At the front of a helicopter's tail boom, a small bevel pinion takes power for the tail rotor. This part carries the pinion and passes the power to a square tube that runs aft. Distances are measured aft from the bevel gears' apex.

- Pinion: bore 8 mm, from 10.4 to 28, with a 3 mm cross hole at 22.
- Two ball bearings 8 x 16 x 5 mm, starting at 28 and 50. The housing has a shoulder between their outer rings. The inner rings are 10.5 mm across.
- Square tube: 10 mm outside, 8 mm inside, starting at 63, with a 3 mm cross hole at 77.
- Torque about 1 N m at 4,360 rpm.
- The pinion's mesh must not shift endwise in either direction.
- The bearings are greased and sealed.
- 100 a year.

Strength is no issue: 1 N m in an 8 mm shaft is 10 MPa of shear. What matters is that the pinion stays where its mesh was set and the journals run true.

The shaft is 8 mm from 12 to 55, through pinion and both bearings. A collar follows, 10.4 mm across, which touches the rear bearing's inner ring and clears its seal. The pinned pinion bears on the front bearing. With the housing's shoulder between the two bearings, the shaft can't move either way, provided that pinion and collar both touch their bearings. With the hole at 22 reamed beforehand, they might not: each bearing may be 0.12 mm narrow, which would leave the mesh up to 0.24 mm of float. So the shaft comes to assembly without that hole. It is drilled and reamed there, through the pinion's own hole, with pinion and collar pressed against the bearings. New bearings need a new hole, a quarter turn round from the old one.

The collar's other face, at 63, stops the square tube. From there a 7.95 mm spigot, 24 mm long, fits between the tube's inner flats and keeps it straight. Both joints are cross-pinned through reamed 3 mm holes. At the pinion that is 125 N per shear plane, about 25 MPa in a coiled pin.

I turn it from 42CrMo4 against the tailstock, ream the hole at 77 and grind the bearing journals. The hole at 22 follows at assembly.

The part in OpenSCAD (millimetres):

```openscad
// Take-off shaft. z runs aft from the bevel gears' apex; AFT is named for the aircraft's -x, but here it is the part's own -x, across the shaft.

$fn = 96;

AFT = [-1, 0, 0];
edge = 0.3;

PINION_BACK = 28;
TAKE_OFF_SEATS = [PINION_BACK, 50];
TAKE_OFF_NOSE = 12;

shaft_r = 8 / 2;
collar_r = 10.4 / 2;
tail_r = 7.95 / 2;
collar_from = TAKE_OFF_SEATS[1] + 5;
collar_to = 63;
tail_end = 87;

// The (r, z) outline of the shaft, with all outer edges broken
TAKE_OFF_SHAFT = [
    [0, TAKE_OFF_NOSE],
    [shaft_r - edge, TAKE_OFF_NOSE],
    [shaft_r, TAKE_OFF_NOSE + edge],
    [shaft_r, collar_from],
    [collar_r - edge, collar_from],
    [collar_r, collar_from + edge],
    [collar_r, collar_to - edge],
    [collar_r - edge, collar_to],
    [tail_r, collar_to],
    [tail_r, tail_end - edge],
    [tail_r - edge, tail_end],
    [0, tail_end]
];

module drill(at, along, d, depth)
    translate(at)
        rotate([0, acos(along.z / norm(along)), atan2(along.y, along.x)])
            cylinder(d = d, h = depth);

difference() {
    rotate_extrude()
        polygon(TAKE_OFF_SHAFT);

    // Only the square tube's pin hole. The pinion's, at 22, is drilled and reamed at assembly, through the pinion
    drill([4, 0, 77], AFT, 3, 8);
}
```
